This cover closes one long side of a robot's wheeled base, with half of each end. It meets its opposite half on the centre line.

From the base's middle (x aft, y outward) and the ground:
- Frame: M4 threads in a level underside 51 high at x ±112, y 166; and in end tabs at x ±298, y 91, 186 high, leaning in 3 degrees toward the ground.
- Swivelling castors: 100 wheel at x -225, y 135; 80 wheel at x 235, y 143; both trail 25.
- Drive wheel: 170 x 50 at x 0, y 168, with its hub out to y 199; it stands through the cover's floor.
- A charging block 100 wide, 56 to 98 high, shows at the nose's middle.
- It holds 12 mm lamps on the corners, 196 high; 18 mm sonars near each corner, 154 high, and on the ends at y 120, 159 high; and a 16 mm socket at x -104, 158 high.
- A light strip starts 208 high along the side.
- Electronics at the tail need air.
- Room: x ±320, y up to 230. 300 a year.

A shell this size, at 300 a year, suits vacuum forming in ABS. Both halves are formed as one tub, whose walls and floor have some 2.2 times the area of its open top, so 3 mm walls take a sheet of about 7 mm. The tabs already lean 3 degrees, so I give every wall that draft, and the part leaves its tool. The corners have a 70 mm radius, which limits the sheet's thinning there.

A turned nose wheel reaches x = -300 at axle height, so a floor 48 above the ground would foul it. At each corner the floor therefore rises to 95, where the wheel passes underneath. Elsewhere most of the floor is cut away. A narrow lip stays to stiffen the edge, with two 36 mm tabs for the screws from below.

The routed top edge is 212 high along the side, just over the light strip's foot, and 235 on the ends. The nose has a notch with 2 mm round the charging block. Six upright slots, 30 x 5, let air through near the tail. The screw holes are 5.5 for M4, because ABS moves more than steel with heat.

CAD program (FreeCAD, mm):

```python
"""Far skirt."""

import math
import FreeCAD as App
import Part
from FreeCAD import Vector

PLATE = 3.04
SKIN = 3
COVER_GAP = 0.5
CLEAR = {3: 3.4, 4: 4.5, 5: 5.5, 6: 6.6, 8: 9}
FLOOR_Z = 54.5
FRAME_Y = 74
SKIRT_X, SKIRT_Y, SKIRT_CORNER, SKIRT_DRAFT = 304, 218, 70, 3
SKIRT_BOTTOM, SKIRT_TOP, SKIRT_SIDE_TOP, SKIRT_EDGE = FLOOR_Z - PLATE - SKIN, 235, 212, 8
ARCH_X, ARCH_Y, ARCH_Z, ARCH_RUN, ARCH_BLEND = 166, 62, 95, 42, 14
LIP_X, LIP_Y, LIP_CORNER = 285, 199, 56
TAB_X, TAB_W, TAB_Y = 112, 36, 152
BAND_END_Y = 140
LENS_Z = 201
LAMP_D = 12
SONAR_Z, SONAR_ANGLE, SONAR_D = 159, 25, 18
END_SONAR_Y = 120  # the sonars on the ends look along the way, and find glass
STOP_X = 104
BUTTON_Z = 138
VENT_L = 30
VENT_W = 5
CHARGE_SOCKET_D = 16
NOSE_X = 280
CONTACT_Z = 77
BLOCK_W = 100
BLOCK_H = 42
UP = Vector(0, 0, 1)
DOWN = Vector(0, 0, -1)
AFT = Vector(1, 0, 0)
NEAR = Vector(0, -1, 0)
FAR = Vector(0, 1, 0)


def holes(places, d, reach=8):
    """Cylinders to cut at places (point, way), reaching to both sides of each point."""
    return [Part.makeCylinder(d / 2, 2 * reach, point - way * reach, way) for point, way in places]


def block(x0, x1, y0, y1, z0, z1):
    return Part.makeBox(x1 - x0, y1 - y0, z1 - z0, Vector(x0, y0, z0))


def outline(corners, across=AFT, up=FAR):
    """A face through corners (x, y) or (x, y, radius), with x along across and y along up."""
    points = [across * corner[0] + up * corner[1] for corner in corners]
    bends = []
    for i, corner in enumerate(corners):
        point = points[i]
        if len(corner) == 2:
            bends.append([point])
            continue
        radius = corner[2]
        before = (points[i - 1] - point).normalize()
        after = (points[(i + 1) % len(points)] - point).normalize()
        half = before.getAngle(after) / 2
        setback = radius / math.tan(half)
        middle = point + (before + after).normalize() * (radius / math.sin(half) - radius)
        bends.append([point + before * setback, middle, point + after * setback])
    edges = []
    for i, bend in enumerate(bends):
        edges.append(Part.LineSegment(bends[i - 1][-1], bend[0]).toShape())
        if len(bend) == 3:
            edges.append(Part.Arc(*bend).toShape())
    return Part.Face(Part.Wire(edges))


def prism(corners, across, along, reach):
    """An upright outline, extruded by reach to both sides."""
    face = outline(corners, across, UP).translated(along * -reach)
    return face.extrude(along * (2 * reach))


LEAN = math.radians(SKIRT_DRAFT)
SIDE_NORMAL, END_NORMAL = Vector(0, -math.cos(LEAN), -math.sin(LEAN)), Vector(math.cos(LEAN), 0, -math.sin(LEAN))


def skirt_back(z, inset=0.0):
    """How far the wall, inset under its outside, stands back from the skirt's rim at height z."""
    return (SKIRT_TOP - z) * math.tan(LEAN) + inset / math.cos(LEAN)


def on_side(x, z, side=-1):
    return Vector(x, side * (SKIRT_Y - skirt_back(z)), z), Vector(0, -side * SIDE_NORMAL.y, SIDE_NORMAL.z)


def on_end(end, y, z):
    return Vector(end * (SKIRT_X - skirt_back(z)), y, z), Vector(end * END_NORMAL.x, 0, END_NORMAL.z)


def corner_centre(end, side, z):
    back = skirt_back(z, SKIRT_CORNER)
    return Vector(end * (SKIRT_X - back), side * (SKIRT_Y - back), z)


def on_corner(end, side, z, angle=45):
    """On a rounded corner, angle degrees round from the long side; z is the height of the corner's centre, and the place lies about 5 lower, as the wall leans."""
    normal = (SIDE_NORMAL * math.cos(math.radians(angle)) + END_NORMAL * math.sin(math.radians(angle))).normalize()
    normal = Vector(end * normal.x, -side * normal.y, normal.z)
    return corner_centre(end, side, z) + normal * SKIRT_CORNER, normal


def slot(x, z):
    """An upright vent slot around x, z, just outside the far side."""
    r = VENT_W / 2
    h = VENT_L / 2 - r
    a, b = Vector(x - r, SKIRT_Y, z - h), Vector(x + r, SKIRT_Y, z - h)
    c, d = Vector(x + r, SKIRT_Y, z + h), Vector(x - r, SKIRT_Y, z + h)
    return Part.Face(Part.Wire([
        Part.Arc(a, Vector(x, SKIRT_Y, z - h - r), b).toShape(),
        Part.LineSegment(b, c).toShape(),
        Part.Arc(c, Vector(x, SKIRT_Y, z + h + r), d).toShape(),
        Part.LineSegment(d, a).toShape(),
    ]))


CORNERS = [(-1, -1), (1, -1), (1, 1), (-1, 1)]
FRAME_SCREW_Y = FRAME_Y + 17
SKIRT_FLOOR_SCREWS = [(Vector(end * TAB_X, side * (TAB_Y + 14), SKIRT_BOTTOM), DOWN) for end, side in CORNERS]
SKIRT_END_Z = 186
SKIRT_END_SCREWS = [on_end(end, side * FRAME_SCREW_Y, SKIRT_END_Z) for end, side in CORNERS]
LAMPS = [on_corner(end, side, LENS_Z) for end, side in CORNERS]
SONARS = [on_corner(end, side, SONAR_Z, SONAR_ANGLE) for end, side in CORNERS] + [on_end(end, side * END_SONAR_Y, SONAR_Z) for end, side in CORNERS]
CHARGE_SOCKET = on_side(-STOP_X, BUTTON_Z + 20, 1)
SKIRT_VENTS = [slot(115 + 12 * k, 145) for k in range(6)]


def skirt_wall(inset, bottom, top):
    """All that lies within the skirt's leaning wall, inset under its outside."""
    prisms = []
    for across, along, half in ((AFT, FAR, SKIRT_X), (FAR, AFT, SKIRT_Y)):
        right = [(half - skirt_back(z, inset), z) for z in (bottom, top)]
        prisms.append(prism(right + [(-x, z) for x, z in right[::-1]], across, along, 2 * SKIRT_X))
    wall = prisms[0].common(prisms[1]).removeSplitter()
    return wall.makeFillet(SKIRT_CORNER - inset, [e for e in wall.Edges if e.BoundBox.ZLength > 1])


def skirt_body(inset, top):
    """The tub that the skirt is cut from; its floor rises in an arch over each castor."""
    low, high = SKIRT_BOTTOM + inset, ARCH_Z + inset
    shift = inset * math.tan(math.atan2(high - low, ARCH_RUN) / 2)
    prisms = []
    for across, along, start in ((AFT, FAR, ARCH_X - shift), (FAR, AFT, ARCH_Y - shift)):
        half = [(start, low, ARCH_BLEND - inset), (start + ARCH_RUN, high, ARCH_BLEND + inset), (400, high)]
        corners = [(-400, 0), (400, 0), *half[::-1], *((-x, *rest) for x, *rest in half)]
        prisms.append(prism(corners, across, along, 400))
    arches = prisms[0].common(prisms[1]).removeSplitter()
    body = skirt_wall(inset, 10, top).cut(arches).removeSplitter()
    walls = [f for f in body.Faces if f.BoundBox.ZMax > top - 1 and f.BoundBox.ZLength > 10]
    edges = [e for f in walls for e in f.Edges if max(v.Z for v in e.Vertexes) < high + 1]
    return body.makeFillet(SKIRT_EDGE - inset, edges)


def skirt_opening():
    """Corners of the floor opening of the opposite skirt, at -y, which is mirrored to make this one; from the tail to the nose: a narrow lip stays, with two screw tabs."""
    half = [(LIP_X, -LIP_Y, LIP_CORNER), (TAB_X + TAB_W / 2, -LIP_Y, 8), (TAB_X + TAB_W / 2, -TAB_Y, 6), (TAB_X - TAB_W / 2, -TAB_Y, 6), (TAB_X - TAB_W / 2, -LIP_Y, 8)]
    return half + [(-x, y, radius) for x, y, radius in half[::-1]]


NOSE_NOTCH_Y, NOSE_NOTCH_Z = BLOCK_W / 2 + 2, CONTACT_Z + BLOCK_H / 2 + 2


def skirt_half():
    skirt = skirt_body(0, SKIRT_TOP).cut(skirt_body(SKIN, SKIRT_TOP + 1))
    skirt = skirt.common(block(-400, 400, -400, -COVER_GAP / 2, 0, 400))
    opening = outline([(LIP_X, 10), (-LIP_X, 10), *skirt_opening()[::-1]])
    skirt = skirt.cut(opening.extrude(UP * (NOSE_NOTCH_Z + 5)))
    skirt = skirt.cut(block(-SKIRT_X, -NOSE_X, -NOSE_NOTCH_Y, 1, 0, NOSE_NOTCH_Z))  # for the charging strips
    skirt = skirt.cut(block(-SKIRT_X - 1, SKIRT_X + 1, -SKIRT_Y - 1, -BAND_END_Y, SKIRT_SIDE_TOP, SKIRT_TOP))
    cuts = holes(SKIRT_FLOOR_SCREWS[:2] + SKIRT_END_SCREWS[:2], CLEAR[4] + 1)
    cuts += holes(LAMPS[:2], LAMP_D)
    cuts += holes([(point, way) for point, way in SONARS if point.y < 0], SONAR_D)
    return skirt.cut(cuts).removeSplitter()


skirt = skirt_half().mirror(Vector(0, 0, 0), FAR)
skirt = skirt.cut(holes([CHARGE_SOCKET], CHARGE_SOCKET_D) + [vent.extrude(NEAR * 12) for vent in SKIRT_VENTS])

result = skirt.removeSplitter()
Part.show(result)
```
